- Works two limit switches as a lifter's carriage nears either end of its travel: one going up, one going down.
- It is mounted on the side edge of the carriage's steel plate, 12 mm thick. The edge has two M5 threads, 13 mm deep, 20 mm apart in height, in the middle of the thickness.
- Datum: the plate's front face; depths run backwards.
- Each switch has a roller, 12 mm in diameter and 5 mm wide, centred 15 mm out from the plate's edge. Its front rests at 7.5 mm depth and is pushed backwards.
- The contact opens after 2 mm of push; the roller's travel ends at 6.5 mm.
- The carriage can run on to a hard stop 17 mm after the contact opens. The switch must stay open until then.
- Speed 112 mm/s. 600 a year.

A flat with a ramp at each end serves both directions. The block is 54 mm high and as thick as the plate, 12 mm. Its flat pushes the roller 12 − 7.5 = 4.5 mm: well past the 2 mm at which the contact opens, and 2 mm short of the end of travel.

The ramps rise 8 mm over 16 mm. They start at 4 mm depth, 3.5 mm clear of the resting roller, so it is met by the slope and not by a corner. The flat is 22 mm high, which keeps the switch open as the carriage runs on to its stop.

It stands 35 mm out, so the roller runs well inside its width. Two 5.5 mm holes run the whole length; 45 mm screws then reach 10 mm into the plate.

Acetal slides quietly on a steel roller and needs no coating. The piece is sawn from strip, its ramps are milled, and it is drilled.

CAD program (CadQuery, mm):

```python
"""Striker. Its ramps push the limit switches in."""

import cadquery as cq

CARRIAGE_T = 12
STRIKER_LENGTH = 35
STRIKER_PITCH = 20
STRIKER_SECTION = [(0, -27), (4, -27), (12, -11), (12, 11), (4, 27), (0, 27)]
SIDES = (-1, 1)

STRIKER_HOLES = [(CARRIAGE_T / 2, s * STRIKER_PITCH / 2) for s in SIDES]

striker = (
    cq.Workplane("XY")
    .polyline(STRIKER_SECTION)
    .close()
    .extrude(STRIKER_LENGTH)
    .cut(
        cq.Workplane("XY")
        .pushPoints(STRIKER_HOLES)
        .circle(5.5 / 2)
        .extrude(STRIKER_LENGTH)
    )
)

result = striker
```
